To stop a sliding touchscreen from rattling or drifting, a sprung shoe presses up on the flat underside of its aluminium rail. Two per instrument, 6,000 a year. Depths are in mm below the rail's underside.
- Rail: 20 wide, hard anodised; slides lengthwise over the shoe, which presses it up against ball-bearing rollers. Its underside has counterbores 8 across for its screws, at least 71 apart; the heads are sunk 0.2 inside them, clear of the shoe.
- Bed in the slider: 12.6 wide; from depth 1.6 to 3.6 it widens to 16.6. It is 42 long and closed at both ends.
- Springs: two, 7 across, 10 either side of the middle, seated at depth 8.3. Each gives 35 N at a length of 6.2.
- Braking: about 5 N, never over 10 N, without sticking at the start.
- The rail is pushed in from the end with shoe and springs already in place, so the shoe must not jump out or block it.
- Indoors, 15 to 35 °C.

PTFE on the rail has a friction of about 0.07, so two springs brake it with 70 x 0.07 = 4.9 N. It also starts to slide without a jerk. PTFE doesn't flow when it melts and can't be injection moulded, so the shoe is milled from strip.

The pad is 12 mm wide and 41.6 mm long. Its flat top carries 70/(12 x 39.5) = 0.15 MPa, and 70/(474 - 50) = 0.17 MPa with one of the rail's counterbores over it, low enough that the soft material won't creep away.

The springs need 6.2 mm above seats at depth 8.3, which puts their upper ends at depth 2.1. A groove 8 mm wide and 1.1 mm deep in the 3.2 mm shoe gives exactly that.

Wings 16 mm wide and 1.2 mm thick run in the wide part of the bed. Without a rail they let the shoe rise only 0.4 mm. Its ends slope down 0.6 mm at 30°, so an entering rail still meets the ramp and pushes the shoe down.

The model, in OpenSCAD:

```openscad
// Shoe. It holds the rail against the rollers, and brakes it. Its wings keep it in its bed, and the rail's end rides up its ramp.
// z = 0 is the shoe's underside, 3.2 below the rail's; z points up to the rail.

$fn = 96;

SLIDER_L = 48;
CAP_T = 3;
SHOE_L = SLIDER_L - 2 * CAP_T - 0.4;
SHOE_W = 16;
SHOE_T = 3.2;
SHOE_PAD = 12;
SHOE_WING = 1.2;
SHOE_RAMP = 0.6;
RAMP_ANGLE = 30;
GROOVE_W = 8;
GROOVE_H = 1.1;
eps = 0.01;

end = SHOE_L / 2;
ramp = SHOE_RAMP / tan(RAMP_ANGLE);

module shoe() {
    difference() {
        union() {
            rotate([90, 0, 0])
                linear_extrude(SHOE_PAD, center = true)
                    polygon([
                        [-end, 0], [end, 0],
                        [end, SHOE_T - SHOE_RAMP], [end - ramp, SHOE_T],
                        [ramp - end, SHOE_T], [-end, SHOE_T - SHOE_RAMP]
                    ]);
            translate([-end, -SHOE_W / 2, 0])
                cube([SHOE_L, SHOE_W, SHOE_WING]);
        }
        translate([-end - eps, -GROOVE_W / 2, -eps])
            cube([SHOE_L + 2 * eps, GROOVE_W, GROOVE_H + eps]);
    }
}

shoe();
```
